A plastic vial rack must sit down on its steel tray one way round only, and 60 trays a year need the pin that decides this. The pin stands on a floor 1.2 mm thick with a 6.1 mm hole, over a 2 mm base plate with a 6.4 mm wide slot that it must also find; the matching rack leg has a 22 mm socket, open to one side as a fork 10 mm high, while every other leg has only a 12 mm socket. The rack's other pin is 424 mm away, room temperature varies from 15 to 30 °C, buffer gets spilt here, and the rack is set down by hand without a clear view.

The pin has to be too big for a 12 mm socket and loose in a 22 mm one. At 21 mm it does both: a rack put down the wrong way round stays perched on top, which is easy to see.

The 1 mm of play is for warmth. HDPE grows about 0.06 mm per degree more than steel over 424 mm. Rack and tray are to size at 20 °C, so a room at 30 °C moves the leg by 0.6 mm, more than the 0.5 mm all round this pin. The other pin, 11 mm across in its 12 mm socket, gives as much again: 1 mm together, or 0.8 mm once both pins carry 0.1 mm of coat, so the rack still sits down.

The pin is 8 mm high, which lets the 10 mm fork slide off sideways with 2 mm to spare. A 2 mm chamfer round the top guides a rack that is lowered blind.

Below, a 6 mm spigot 4 mm long fits the tray's hole and reaches through the base plate, so one part locates both rack and tray. It is turned from 303 bar in one piece, brazed into the tray and coated with it.

CAD program (CadQuery, mm):

```python
"""Key pin."""

import cadquery as cq

KEY_D = 22
PIN_H = 8
PIN_PLAY = 1
PIN_LEAD = 2
PIN_SPIGOT = (6, 4)


def turned(outline):
    """A body of revolution about z from (diameter, z) corners."""
    return (
        cq.Workplane("XZ")
        .polyline([(d / 2, z) for d, z in outline])
        .close()
        .revolve(360, (0, 0, 0), (0, 1, 0))
    )


socket = KEY_D

d, (spigot, length) = socket - PIN_PLAY, PIN_SPIGOT
result = turned([
    (0, -length),
    (spigot - 1, -length),
    (spigot, 0.5 - length),
    (spigot, 0),
    (d, 0),
    (d, PIN_H - PIN_LEAD),
    (d - 2 * PIN_LEAD, PIN_H),
    (0, PIN_H),
])
```
